We need the lid on the motor side of a grease-filled steel gear housing, at 500 a year.

Heights are from its outer face; the motor's pilot lies 0.3 mm below that. The housing has a 57 H7 bore with a step at 2.0, above which the opening is 49 mm. A snap ring, 0.8 thick, holds the lid from outside; it lies between 0 and 0.8, and its eyes reach in to 49 mm diameter.

In the centre sits a lip seal, 21 outside and 3 wide, from 0.3 to 3.3, on a 15 mm sleeve. Inside, planets turn with their faces at 3.6, and pin heads sweep a ring from 25.5 to 37.5 mm diameter at 3.1.

It carries hardly any load, but must be light, keep grease in from 0 to 70 °C and come out for service although it is bedded in sealant.

With next to no load, aluminium 6061-T6 saves weight. In a steel bore it grows about 57 × 50 × 11.5e-6 = 0.033 mm more than the housing at 70 °C, so I give it 0.04 mm of play and let the sealant fill that. With f7 in H7 the play can be anything from 0.03 to 0.09 mm: the tightest pair pinches by 0.003 mm at 70 °C, which puts less than 10 MPa on the lid and is gone when it cools.

The rim is 1.2 mm thick, from 0.8 to 2.0, between snap ring and step. Inside the ring's eyes the web comes down to the outer face at 46 mm diameter. That makes full use of the depth.

Towards the gears it rises to 3.3 mm, 0.3 under the planets. Within 38.5 mm it drops to 2.7, which clears the pin heads by 0.4. The seal presses into a 21 mm seat against a lip only 0.3 mm thick, so it needs a flat support when pressed.

Rim and seat are turned in one chucking, to run true together. Two blind M2.5 holes take a puller without opening a path for grease.

The part in build123d (millimetres):

```python
"""Input cover."""

from build123d import *

SECOND_WIDTH = 7
EDGE = 0.3  # lead-in and broken edge
SMALL_EDGE = 0.2
FINE_EDGE = 0.1
COVER_PLAY = 0.04  # f7
OUTPUT_BEARING = (45, 55, 6, 48.7, 53, 2.5, 32)  # 6709-2RS; two, back to back, on either side of the second stage
PLANET_BEARING = (4, 10, 3, 6, 8, 1.6, 7)  # MR104, open
JOURNAL_D, SEAT_D, BEARING_W = OUTPUT_BEARING[:3]
PIN_D, PLANET_SEAT_D, FIRST_WIDTH = PLANET_BEARING[:3]  # pins h5; the first planets are as wide as their bearings
HOUSING_H = 30.5
BEARING_SUNK = 1.5
RECESS_D = 57  # H7, for a motor's plain pilot
MOTOR_PILOT_H, PILOT_CLEAR = 1.5, 0.3  # that pilot at its highest, and the room over it
WASHER_T = 0.2
SHIM_T = 0.5
END_FLOAT = 0.1  # of a second planet, whose faces are ground
FIRST_ROOM = FIRST_WIDTH + SHIM_T
SECOND_ROOM = SECOND_WIDTH + 2 * WASHER_T + END_FLOAT
HEAD_T = 0.5
PLATE_T = 2.7
PRELOAD_SHIM_T = 0.5  # picked from 0.1 to 0.5, in steps of 0.01, to suit the measured pair of bearings; end play and narrow rings take a thinner one
CARRIER_GAP = 0.4
CARRIER_T = 3
LIP_SEAL_D = 21
COVER_RIM_T, COVER_WEB_D, COVER_BOSS_D = 1.2, 46, 47
COVER_BORE, COVER_LIP_T = 19, 0.3  # the lip seal's shoulder
PLANET_GAP, HEAD_RELIEF_D, HEAD_GAP = 0.3, 38.5, 0.4  # under the first planets, and round and under the pins' heads
PULLER_CIRCLE, PULLER_ANGLE, PULLER_THREAD, PULLER_CORE = 42, 90, 2.5, 2.05  # two blind M2.5 holes, to draw the cover by
PULLER_TAP_DEPTH, PULLER_DRILL_DEPTH = 2, 2.7
SNAP_T = 0.8
Z_OUTPUT = HOUSING_H - BEARING_SUNK - BEARING_W
Z_POST = Z_OUTPUT - SECOND_ROOM
Z_PLATE = Z_POST - PRELOAD_SHIM_T - PLATE_T
Z_CARRIER = Z_PLATE - CARRIER_GAP - CARRIER_T
Z_TEETH = Z_CARRIER - FIRST_ROOM
Z_COVER = MOTOR_PILOT_H + PILOT_CLEAR
COVER_H = Z_TEETH - PLANET_GAP - Z_COVER
COVER_FLOOR = Z_TEETH - HEAD_T - HEAD_GAP - Z_COVER
ON_BASE = (Align.CENTER, Align.CENTER, Align.MIN)


def half_section(*corners):
    """The half section of a turned piece, from corners (diameter, height), (diameter, height, chamfer) or (diameter, height, radius, "round")."""
    with BuildSketch(Plane.XZ) as section:
        Polygon(*[(c[0] / 2, c[1]) for c in corners], align=None)
        for d, z, size, *rounded in (c for c in corners if len(c) > 2):
            corner = section.vertices().sort_by_distance((d / 2, z, 0))[0]
            if rounded:
                fillet(corner, size)
            else:
                chamfer(corner, size)
    return section.sketch


outside_d, rim_top = RECESS_D - COVER_PLAY, SNAP_T + COVER_RIM_T
with BuildPart() as cover:
    revolve(half_section(
        (COVER_BORE, 0), (COVER_WEB_D, 0, SMALL_EDGE), (COVER_WEB_D, SNAP_T), (outside_d, SNAP_T), (outside_d, rim_top, EDGE),
        (COVER_BOSS_D, rim_top), (COVER_BOSS_D, COVER_H, SMALL_EDGE), (HEAD_RELIEF_D, COVER_H, SMALL_EDGE), (HEAD_RELIEF_D, COVER_FLOOR),
        (LIP_SEAL_D, COVER_FLOOR, EDGE), (LIP_SEAL_D, COVER_LIP_T), (COVER_BORE, COVER_LIP_T)), Axis.Z)
    with PolarLocations(PULLER_CIRCLE / 2, 2, PULLER_ANGLE):
        Cylinder(PULLER_THREAD / 2, PULLER_TAP_DEPTH, align=ON_BASE, mode=Mode.SUBTRACT)
        Cylinder(PULLER_CORE / 2, PULLER_DRILL_DEPTH, align=ON_BASE, mode=Mode.SUBTRACT)
        Cone(PULLER_THREAD / 2 + FINE_EDGE, PULLER_THREAD / 2, FINE_EDGE, align=ON_BASE, mode=Mode.SUBTRACT)

result = cover.part
```
